Top of a rack console's base: palm rest, keyboard opening, rear wall. 30,000 a year. Datum (mm): centre, rear face, underside.

The lid above is 432 wide and shuts to z=25.5, its lip hanging in front, bowed from y=340 near the middle to 335 at the sides; its hooks, at x=±150, need an edge to catch, their tips reaching y=320. 100 N may press on the palm rest. A steel beam crosses at y=289, top z=13.7. The steel floor's top is z=3.5, M2.5 from below at (±185,64) (±185,245) (±115,311) (0,311) (-70,255) (145,262). Slide members lie against x=±195, 13.5 high about z=10, their backs flat up to z=14.1; outer ones, up to 20 high, enter over them from behind. The keyboard frame fills x=±190.5, y=82.5-222, with a touchpad bay x=-3.5-108.5 to y=286 and a lamp tab x=-168--120 from y=74.5; a plate at z=16.5 clamps it from below. Hinge posts rise at x=±174, y=3.6-15.2, leads inboard; each takes an M3 through the rear wall at z=15. A cable arm takes M3 at (-13,z7.5) and (-13,z15.5). A 4 mm video lead is held at (150,52). Scoop: x=±70.5 from y=317.5. Port panel: x=-146.5--18. Serial socket: (102.5,z14.1). Front USB: (-170,z7.8), board z=12.8.

One injection moulding in PC-ABS V0 makes palm rest, rear wall and the wings over the slides, with walls of 2.2 mm. At this volume that avoids joining several folded pieces.

The palm rest does not carry the load alone. Seven ribs reach down to the steel beam. If one rib took all 100 N, on about 12.4 x 1.1 mm, it would see 7 MPa. Ribs are 1.3 mm thick, about 60% of the wall, to limit sink marks.

Nine bosses reach the floor and take brass inserts, so the deck can be unscrewed often. Nine smaller ones take the clamping plate.

The hook slots end at y = 318.4, which gives the lid's hooks 1.6 mm to hold.

Rear notches 20.5 mm high pass the slide members. Their inner edges start at x=±193.4 at the underside; at z=14.1 the leaning edge stands at x=194.14, 0.86 mm from the member's back. Started at x=±194.2, it would leave only 0.06 mm; a moulding this wide varies by more than that and could jam on the steel. Notch edges lean 3 degrees, so the mould's core can reach out through them. Only the separate openings in the front and rear walls need slides.

The part in FreeCAD (millimetres):

```python
"""Deck. Palm rest, rear wall and the wings over the slides, in one moulding."""

from math import radians, sqrt, tan

import FreeCAD as App
import Part
from FreeCAD import Vector

SIDES = (1, -1)
HALF = 216
DECK_Z = 24.5
DECK_FRONT = 337
BOW_CENTRE = -4300
WALL = 2.2
DRAFT = 1
SHUT = 3  # the lean of an edge along which a mould's halves shut
FRONT_R, EDGE_R = 5, 1.5
INNER_R = WALL / 2  # where two walls meet inside
UNDER_DECK = DECK_Z - WALL
WING_X, WING_Z, SKIRT_Z, SKIRT_END = 193.4, 20.5, 8.5, 297  # the wings overhang the slides, clear their backs by 0.86 and pass outer members up to 20 high
RIB, PALM_RIBS, PALM_RIB_Y = 1.3, (-175, -135, -95, -55, -20, 128, 168), (236, 304)
SHEET = 1
TRAY_Y = 2.6
TRAY_Z = 2.5
FLOOR, TRAY_INSIDE, REAR_TOP = TRAY_Z + SHEET, TRAY_Y + SHEET, UNDER_DECK - INNER_R
DECK_SCREWS = [(s * x, y) for s in SIDES for x, y in ((185, 64), (185, 245), (115, 311))] + [(0, 311), (-70, 255), (145, 262)]
BEAM_TOP = 13.7
PCB = 1.6
STANDOFF = 4
BOARD_Z = TRAY_Z + STANDOFF
BOARD_TOP = BOARD_Z + PCB
SERIAL_X = 102.5
USB_H = 3.4
PORT_H = 6
PORT_Z = BOARD_TOP + PORT_H
ARM_HOLES = [(-13, 7.5), (-13, 15.5)]  # M3, for the cable arm
FRONT_USB_X, FRONT_USB_Y, FRONT_USB_Z = -170, 332.5, 7.8
USB_HOLES = [(s * 11.5, 19) for s in SIDES]  # from the socket's mouth
CABLE_X = (-145.5, -21)
PANEL_X = (CABLE_X[0] - 1, -18)
SCOOP_X = 70.5
SCOOP_Y = 317.5
SCOOP_R = 10
MOUTH_X = 71.3
KEYBOARD_Z = 16.5
SURROUND = [(190.5, 82.5, 4), (190.5, 222, 4), (108.5, 222, 5), (108.5, 286, 13), (-3.5, 286, 13), (-3.5, 222, 5),
            (-190.5, 222, 4), (-190.5, 82.5, 4), (-168, 82.5, 2), (-168, 74.5, 4), (-120, 74.5, 4), (-120, 82.5, 2)]
TOUCH_X = 52.5
PLATE_SCREWS = [(x, 77) for x in (180, 60, -60, -180)] + [(x, 228) for x in (180, 118, -12, -180)] + [(TOUCH_X, 292)]
AXIS_Y = 9.4
HINGE_X = 164.5
POST_X = 174
LOWER_SCREW_Z = 15
POST_T = 8
POST_R = AXIS_Y - TRAY_INSIDE
VIDEO_D = 4
DECK_CLIP = (150, 52)
HOOK_X = 150
HOOK_Y = (315, 318)


def polygon(corners):
    """Corners (x, y, radius), counter-clockwise."""
    turns = []
    for i, (x, y, r) in enumerate(corners):
        corner = Vector(x, y, 0)
        x0, y0, _ = corners[i - 1]
        x1, y1, _ = corners[(i + 1) % len(corners)]
        back = (Vector(x0, y0, 0) - corner).normalize()
        ahead = (Vector(x1, y1, 0) - corner).normalize()
        middle = corner + (back + ahead) * (r * (1 - sqrt(0.5)))  # every corner is square
        turns.append((corner + back * r, middle, corner + ahead * r))
    edges = []
    for last, turn in zip(turns[-1:] + turns[:-1], turns):
        edges.append(Part.LineSegment(last[2], turn[0]).toShape())
        edges.append(Part.Arc(*turn).toShape())
    return Part.Wire(edges)


def rect(x0, x1, y0, y1, r):
    return polygon([(x1, y0, r), (x1, y1, r), (x0, y1, r), (x0, y0, r)])


def around(x, y, w, h, r):
    return rect(x - w / 2, x + w / 2, y - h / 2, y + h / 2, r)


def prism(x0, x1, y0, y1, z0, z1, draft=DRAFT):
    """The outline at z0, narrowing by its draft toward z1."""
    x0, x1 = sorted((x0, x1))
    (low, a), (high, b) = sorted([(z0, 0), (z1, abs(z1 - z0) * tan(radians(draft)))])
    body = Part.makeWedge(x0 + a, low, -y1 + a, -y1 + b, x0 + b,
                          x1 - a, high, -y0 - a, -y0 - b, x1 - b)
    body.rotate(Vector(0, 0, 0), Vector(1, 0, 0), 90)
    return body


def plan(half, rear, front, height):
    """The console's outline, with its bowed front."""
    radius = front - BOW_CENTRE
    bow = Part.makeCone(radius, radius - height * tan(radians(DRAFT)), height, Vector(0, BOW_CENTRE, 0))
    return prism(-half, half, rear, front + 20, 0, height).common(bow)


def along_y(outline, y0, y1):
    """An outline in (x, z), run from y0 to y1."""
    face = Part.Face(outline)
    face.rotate(Vector(0, 0, 0), Vector(1, 0, 0), 90)
    face.translate(Vector(0, y0, 0))
    return face.extrude(Vector(0, y1 - y0, 0))


def pin(x, y, d, z0, z1, draft=0):
    height = abs(z1 - z0)
    base, direction = Vector(x, y, z0), Vector(0, 0, z1 - z0)
    if draft:
        return Part.makeCone(d / 2, d / 2 - height * tan(radians(draft)), height, base, direction)
    return Part.makeCylinder(d / 2, height, base, direction)


def insert_boss(x, y, root, tip):
    """Hangs from root; a straight seat for a brass insert M2.5, cored on to the wall."""
    body = pin(x, y, 6.4, root, tip, 0.6)
    body = body.cut(pin(x, y, 3.5, tip, tip + 5.5))
    return body.cut(pin(x, y, 3.4, tip + 5.5, root, 0.6))


def clip(x, y, root, tip):
    """Two ribs that pinch the video lead between them."""
    centres = [x + s * (VIDEO_D - 0.4 + RIB) / 2 for s in SIDES]
    return [prism(c - RIB / 2, c + RIB / 2, y - 4, y + 4, root, tip, 0.6) for c in centres]


def deck_body(inset=0):
    body = plan(HALF - inset, inset, DECK_FRONT - inset, DECK_Z - inset)
    front = max(body.Edges, key=lambda e: e.CenterOfMass.y + e.CenterOfMass.z)
    body = body.makeFillet(FRONT_R - inset, [front])
    edges = [max(body.Edges, key=lambda e: e.CenterOfMass.z - e.CenterOfMass.y)]
    for edge in body.Edges:
        centre = edge.CenterOfMass
        if abs(centre.x) > HALF / 2 and min(centre.y, centre.z) > inset + 1:
            edges.append(edge)
    return body.makeFillet(INNER_R if inset else EDGE_R, edges)


def dsub_opening(x):
    return [around(x, PORT_Z, 20.5, 11.5, 1.5), around(x, PORT_Z, 33, 8, 3.9)]


def rear_openings(y0):
    holes = ARM_HOLES + [(s * POST_X, LOWER_SCREW_Z) for s in SIDES]
    return [along_y(outline, y0, TRAY_Y) for outline in dsub_opening(SERIAL_X)] + [
        Part.makeCylinder(3.4 / 2, TRAY_Y - y0, Vector(x, y0, z), Vector(0, 1, 0)) for x, z in holes
    ]


def front_opening(y1):
    return along_y(around(FRONT_USB_X, FRONT_USB_Z, 15.5, 7.4, 0.5), FRONT_USB_Y - 2, y1)


def panel_notch(grow):
    return prism(PANEL_X[0] - grow, PANEL_X[1] + grow, -3, 6, 0, UNDER_DECK, SHUT)


def scoop_mouth(grow):
    return prism(-MOUTH_X - grow, MOUTH_X + grow, DECK_FRONT - 7 - grow, DECK_FRONT + 3, 0, DECK_Z, SHUT)


def deck_notches():
    """Under wings and skirts, and for port panel and scoop. The mould's core reaches out through them."""
    wings = [prism(s * WING_X, s * (HALF - WALL), -3, 6, 0, WING_Z, SHUT) for s in SIDES]
    skirts = [prism(s * (HALF - 10), s * (HALF + 3), -3, SKIRT_END, 0, SKIRT_Z, SHUT) for s in SIDES]
    return wings + skirts + [panel_notch(0.3), scoop_mouth(0.2)]


USB_BOARD_Z = FRONT_USB_Z + USB_H + PCB
USB_SCREWS = [(FRONT_USB_X + x, FRONT_USB_Y - y) for x, y in USB_HOLES]


def scoop(grow, height):
    narrowing = height * tan(radians(DRAFT))
    sections = []
    for z, inset in ((0, 0), (height, narrowing)):
        g = grow - inset
        section = rect(-SCOOP_X - g, SCOOP_X + g, SCOOP_Y - g, DECK_FRONT + 20 - inset, SCOOP_R + g)
        section.translate(Vector(0, 0, z))
        sections.append(section)
    return Part.makeLoft(sections, True, True)


deck = deck_body().cut(deck_body(WALL))
through = Vector(0, 0, WALL)
for s in SIDES:
    deck = deck.cut(prism(s * (HINGE_X - 14), s * (POST_X + POST_T / 2 + 0.7), TRAY_INSIDE - 0.3,
                          AXIS_Y + POST_R + 0.4, REAR_TOP, DECK_Z, 0))  # for post and harness
    hook = Part.Face(around(s * HOOK_X, HOOK_Y[0], 5, 6.8, 0.6))
    hook.translate(Vector(0, 0, UNDER_DECK))
    deck = deck.cut(hook.extrude(through))
surround = Part.Face(polygon(SURROUND)).makeOffset2D(0.4)
surround = surround.extrude(through)
surround.translate(Vector(0, 0, UNDER_DECK))
deck = deck.cut(surround)
deck = deck.cut(scoop(0.2, DECK_Z + 1))
for opening in [*deck_notches(), *rear_openings(-1), front_opening(DECK_FRONT)]:
    deck = deck.cut(opening)

# ribs that stand on the front cross member, the lead's clip and screw bosses
added = [prism(x - RIB / 2, x + RIB / 2, *PALM_RIB_Y, UNDER_DECK, BEAM_TOP, 0.6) for x in PALM_RIBS]
added += clip(*DECK_CLIP, UNDER_DECK, BEAM_TOP)
bores = []
for x, y in DECK_SCREWS:
    added.append(insert_boss(x, y, UNDER_DECK, FLOOR))
for x, y in PLATE_SCREWS:
    added.append(pin(x, y, 4.6, UNDER_DECK, KEYBOARD_Z, 0.6))
    bores.append(pin(x, y, 1.7, KEYBOARD_Z, UNDER_DECK + 0.6))
for x, y in USB_SCREWS:
    added.append(prism(x - RIB / 2, x + RIB / 2, y - 6, y + 6, UNDER_DECK, USB_BOARD_Z + 0.5, 0.6))
    added.append(pin(x, y, 4.6, UNDER_DECK, USB_BOARD_Z, 0.6))
    bores.append(pin(x, y, 1.8, USB_BOARD_Z, UNDER_DECK, 0.6))
deck = deck.multiFuse(added)
for bore in bores:
    deck = deck.cut(bore)

result = deck.removeSplitter()
Part.show(result)
```
